Heights are from the tank's flat top.

- Job: holds a fog mast upright in the chimney of a plastic tank and seals both joints. Staff push the mast in and pull it out by hand.
- Mast: PVC pipe, 80 mm outside, 76 mm inside, 472 mm long; about 0.5 kg with its outlets. Its lower end stands at −32 mm.
- Chimney: 86 mm bore at the top, with a 4.5 mm rounded edge, narrowing to 85.3 mm at −32 mm.
- The tank's top is flat out to 58 mm radius.
- Fog rises through the mast, and its passage should stay open.
- Constantly wet with disinfectant; the tank varies as a rotational moulding does.
- One per robot, 1,000 a year.

Between pipe and chimney there are at most 3 mm on each side, and the chimney's size varies. A soft part must take that up, and EPDM stands up to water-based disinfectant. It is pressed in a mould.

A plain sleeve tight enough to grip would have to be squeezed all round, too stiff to fit by hand. So the sleeve is loose by at least 0.3 mm on both faces, and only narrow ribs grip: eight inside and eight outside, each with 0.5 mm of interference. They are staggered, so the 2 mm sleeve bends between them. On a tank moulded 2% too large, though, the chimney is 0.86 mm wider on each side, and the outer ribs miss it by 0.36 mm: the mast can rock. So measure the chimneys of the first tanks before the collar's mould is made, and fit sleeve and outer ribs to their mean; the ribs then grip in any chimney whose bore is less than 1 mm above it.

A lip at the bottom carries and seals the mast's end; its 74.6 mm opening hardly narrows the passage. A flange of 98 mm lies on the tank's top and rises 16 mm to support the mast. The bore widens at its mouth to guide the pipe in. The flange is whole, since eight notches of 22 mm in its foot would take away some 58% of its contact with the tank, and fog would leak there. It lies on the tank all round, in a ring 1.5 mm wide outside the chimney's rounded edge. On a tank moulded 2% too large that ring shrinks to 0.55 mm, and the stiff flange can't follow a top that isn't flat. So its foot has a lip too, 1 mm thick and 110 mm across, with its rim 1 mm below the flange: it takes under 2 N to bend the rim up level with the foot, and the mast weighs 5 N. The lip's root lies 0.5 mm above the foot, which gives it room to bend while the flange comes down on the tank.

The part in CadQuery (millimetres):

```python
"""Mast collar. A rubber socket for the mast in the tank's chimney; z = 0 is the tank's top. 
Only its ribs grip, and inner and outer ones are staggered, so that the sleeve gives between them."""

import math
import cadquery as cq

DRAFT = 0.6
SLOPE = math.tan(math.radians(DRAFT))
TANK_TOP = 826.0
CHIMNEY_R = 43.0
MAST_D = 80.0
MAST_Z0 = 794.0
MAST_COLLAR_D, MAST_COLLAR_H = 98.0, 16.0
FOOT_LIP_D, FOOT_LIP_T, FOOT_LIP_DROP, FOOT_LIP_ROOT = 110.0, 1.0, 1.0, 0.5  # seals on the tank's top; drawn free, and bent up by the drop when fitted
SLEEVE_PLAY, GRIP_RIBS, GRIP_RIB_ARC, RIB_GRIP = 0.3, 8, 2.5, 0.5


def turned(*corners, az=0.0, arc=360.0):
    """A half section of (r, z) corners revolved about Z by arc, starting at az."""
    return (
        cq.Workplane("XZ")
        .polyline(corners)
        .close()
        .revolve(arc, (0, 0, 0), (0, 1, 0))
        .rotate((0, 0, 0), (0, 0, 1), az)
    )


def chimney_r(z):
    return CHIMNEY_R - (TANK_TOP - z) * SLOPE


r, lip, seat = MAST_COLLAR_D / 2, FOOT_LIP_D / 2, MAST_Z0 - TANK_TOP
bore, sleeve, inner, outer = MAST_D / 2 + SLEEVE_PLAY, chimney_r(MAST_Z0) - SLEEVE_PLAY, MAST_D / 2 - RIB_GRIP, chimney_r(MAST_Z0) + RIB_GRIP
part = turned((bore - 3, seat - 3), (sleeve - 0.8, seat - 3), (sleeve, seat), (sleeve, 0), (r, 0), (r, FOOT_LIP_ROOT), (lip, -FOOT_LIP_DROP),
              (lip, FOOT_LIP_T - FOOT_LIP_DROP), (r, FOOT_LIP_ROOT + FOOT_LIP_T), (r - 0.5, MAST_COLLAR_H),
              (bore + 1.5, MAST_COLLAR_H), (bore, MAST_COLLAR_H - 3), (bore, seat), (bore - 3, seat))
part = part.faces(">Z").edges(cq.selectors.RadiusNthSelector(-1)).fillet(4)

for k in range(GRIP_RIBS):
    az, between = 360 * k / GRIP_RIBS + 5, 180 / GRIP_RIBS
    part = part.union(turned((inner, seat), (bore, seat), (bore, MAST_COLLAR_H - 3), (inner, MAST_COLLAR_H - 7), az=az, arc=GRIP_RIB_ARC))
    part = part.union(turned((sleeve, seat), (outer, seat + 4), (chimney_r(TANK_TOP) + RIB_GRIP, 0), (sleeve, 0), az=az + between, arc=GRIP_RIB_ARC))

result = part
```
